A plastic cowl stands on the rim of a buoy's hull and has to be held down from inside, on its left side, by something that a long screw from the stern can pull on.

Datum: x forward from the hull's stern end, y to the left from the trough's middle, z up from the rim. The screw is an M4 x 50 along x at y = 44.8, z = 9. Its head bears on the cowl's stern wall, whose inner face is at x = 7.2. Its tip must pass through a 4.5 mm hole in the cowl's rib, which starts at x = 49.8.

The rim has two M3 threads at x = 19 and 38, y = 49. The trough's edge is at y = 43, which the piece may overhang by 3 mm, and the cowl's side wall starts at y = 53.3 on the rim and leans inward, to about 52.8 at z = 3.

If the buoy is hauled out by the cowl, 75 N comes on this piece along the screw. Salt water, always wet. 1,600 a year.

The screw needs a thread near the stern wall and a guide near the rib, 42 mm over both, with a foot on the rim between them. One strip bent into a U gives all three. It is 3 mm stainless 316, cut by laser, because it stays wet with salt and must hold a thread.

The aft lug stands against the cowl's wall and is tapped M4. The front lug has a 4.2 mm hole that steers the tip into the rib, and stops 0.6 mm short of it. Both lugs are 8 mm wide and 13.5 mm high. Their holes begin about 1 mm above the bend, where a hole cut in the flat strip would be pulled out of round, so both are drilled in line after bending.

The M3 threads lie further out than the screw, so the sole widens to y = 52.5 between the lugs, with two 3.6 mm holes. That still clears the cowl's side wall, by 0.3 mm at the top of the sole.

At 75 N the aft lug bends over 6 mm: 450 N mm / 12 mm³ = 38 MPa, far below the steel's yield.

The model, in build123d:

```python
"""Left cleat. x and y are as in the brief; z is measured from the hull's parting plane, so the rim is at z = 70."""

import math
from build123d import *

MID = 115  # top of the cowl's front arch
RIM = 70
SLANT = math.tan(math.radians(1))  # draft of the mouldings
COWL = [(2, 55, 110.5, 60, 2.2), (40, 57.5, 114.5, 60, 2.1), (63, 57.5, MID, 60, 2.1)]
COWL_RECESS = 2.5
STERN_WALL = 2.5
COWL_SCREW = (44.8, 79)
CLEAT_X, CLEAT_Y, CLEAT_HOLE, CLEAT_EDGE = (19, 38), 49, 3.6, 3.5  # its two screws into the rim
CLEAT_L, CLEAT_H, CLEAT_T, CLEAT_LUG_R, CLEAT_LUG_HOLE = 42, 13.5, 3, 4, 4.2
TO_BOW = Rot(0, 90, 0)
CLEAT_TOP = RIM + CLEAT_H
CLEAT_START = COWL[0][0] + COWL_RECESS + STERN_WALL + SLANT * CLEAT_H  # against the cowl's stern wall
CLEAT_SOLE = (CLEAT_X[1] - CLEAT_X[0] + 8, CLEAT_Y + CLEAT_EDGE - COWL_SCREW[0], 1.5)  # it reaches outward for the screws: length, width, corner
side = 1

y, z = side * COWL_SCREW[0], COWL_SCREW[1]
with BuildPart() as strip:
    with BuildSketch(Plane.XZ.offset(-y)):
        with Locations((CLEAT_START + CLEAT_L / 2, CLEAT_TOP)):
            RectangleRounded(CLEAT_L, 2 * CLEAT_H, 2 * CLEAT_T)
            RectangleRounded(CLEAT_L - 2 * CLEAT_T, 2 * (CLEAT_H - CLEAT_T), CLEAT_T, mode=Mode.SUBTRACT)
    extrude(amount=CLEAT_LUG_R, both=True)
    split(bisect_by=Plane.XY.offset(CLEAT_TOP), keep=Keep.BOTTOM)
    fillet(strip.edges().filter_by(Axis.X).group_by(Axis.Z)[-1], CLEAT_LUG_R - 1)
    with BuildSketch(Plane((sum(CLEAT_X) / 2, y + side * CLEAT_SOLE[1] / 2, RIM))):
        RectangleRounded(*CLEAT_SOLE)
    extrude(amount=CLEAT_T)
    with Locations([(x, side * CLEAT_Y, RIM + CLEAT_T) for x in CLEAT_X]):
        Hole(CLEAT_HOLE / 2)
    for x, d in ((CLEAT_START + CLEAT_T, 4), (CLEAT_START + CLEAT_L, CLEAT_LUG_HOLE)):
        with Locations(Pos(x, y, z) * TO_BOW):
            Hole(d / 2, CLEAT_T + 1)

result = strip.part
```
